- The moving plate of a vertical lift, stroke 100 mm, that carries a towing arm.
- Datum: centre line, at the height of the lower rail carriages; x across, z up, in mm.
- Front face: four rail carriages, 44 wide, with steel bodies 50.5 high, at x ±85, z 0 and 90, each with M5 threads on 32 x 36. A lift fork, 30 high, at z 174, with M8 threads at x ±11.
- Rear face: a pivot housing, 90 wide, from z -27 to 33, with M10 threads at x ±28, z -13 and 19.
- At full swing a rubber sleeve on the arm strikes the rear face at x ±80, between z -69 and -29, with 3.75 kN.
- The fork lifts 985 N on a line 81 ahead of the front face. The housing carries 785 N down, 392 behind the rear face.
- At z -198 the cart drags the arm back with up to 650 N in towing, and pushes it forward with up to 550 N in braking.
- A fixed plate lies 29 ahead of the front face.
- One for each of 200 machines a year.

Everything bolts to two parallel faces, so a flat plate does the job: 15 mm 6061, laser-cut, drilled in a jig and anodised. The rail carriages set its flatness: they allow a few hundredths of a millimetre between them, and rolled plate may bow by some tenths. So it is cut from 16 mm plate, and its front face is milled flat within 0.03 mm, down to 15 mm.

At 224 mm wide it covers the carriages, whose outer edges lie at ±107. At 260 mm high it reaches from z -67, low enough for the stop sleeves to land on it, to z 193, just over the fork.

The housing sets the thickness. 785 N × 0.392 m, and in braking 550 N × 0.171 m more, make 402 N m about its lower edge. That pulls each of its upper screws with about 4.4 kN, 41 mm from the nearest carriage screw: 179 N m over a strip as high as the housing, 2,250 mm³, is 80 MPa, a third of what 6061-T6 yields at. The stop's 3.75 kN, about 24 mm below the carriage's steel body, gives 90 N m over 4,200 mm³, or 21 MPa.

All holes are plain clearance holes, 5.5, 9 and 11 mm. The threads sit in the neighbours.

CAD program (CadQuery, mm):

```python
"""Carriage plate.

x runs across, y up from the plate's lower edge, which lies 67 under the brief's datum, and z to the rear from the front face.
The heights among the sizes below count from the floor; the brief's datum is at 314.
"""

import cadquery as cq

SIDES = (1, -1)
CLEAR = {3: 3.4, 4: 4.5, 5: 5.5, 6: 6.6, 8: 9, 10: 11, 12: 13.5}
LIFT = 100
RAIL_X = 85
BLOCK_ZS = (314, 404)
CARRIAGE, CARRIAGE_T, CARRIAGE_Z = (224, 260), 15, 247
FOOT_PIN_Z = 283
ACTUATOR_DEAD = 105
LIFT_PIN_Z = FOOT_PIN_Z + LIFT + ACTUATOR_DEAD
FORK_SCREW = 11
HOUSING_Z = 287
HOUSING_HIGH = 60
HOUSING_SCREWS = (56, 32)


def corners(dx, dy):
    return [(sx * dx / 2, sy * dy / 2) for sx in SIDES for sy in SIDES]


def block_holes():
    return [(side * RAIL_X + dx, z + dz) for side in SIDES for z in BLOCK_ZS for dx, dz in corners(RAIL_BY, RAIL_BX)]


HOUSING_HOLES = [(x, HOUSING_Z + HOUSING_HIGH / 2 + z) for x, z in corners(*HOUSING_SCREWS)]
RAIL_BX = 36  # carriage holes' pitch along the rail
RAIL_BY = 32  # carriage holes' pitch across

fork = [(side * FORK_SCREW, LIFT_PIN_Z) for side in SIDES]
plate = cq.Workplane("XY").box(*CARRIAGE, CARRIAGE_T, centered=(True, False, False)).edges("|Z").fillet(8)
for holes, d in ((block_holes(), CLEAR[5]), (HOUSING_HOLES, CLEAR[10]), (fork, CLEAR[8])):
    plate = plate.cut(
        cq.Workplane("XY").pushPoints([(x, z - CARRIAGE_Z) for x, z in holes]).circle(d / 2).extrude(CARRIAGE_T)
    )

result = plate
```
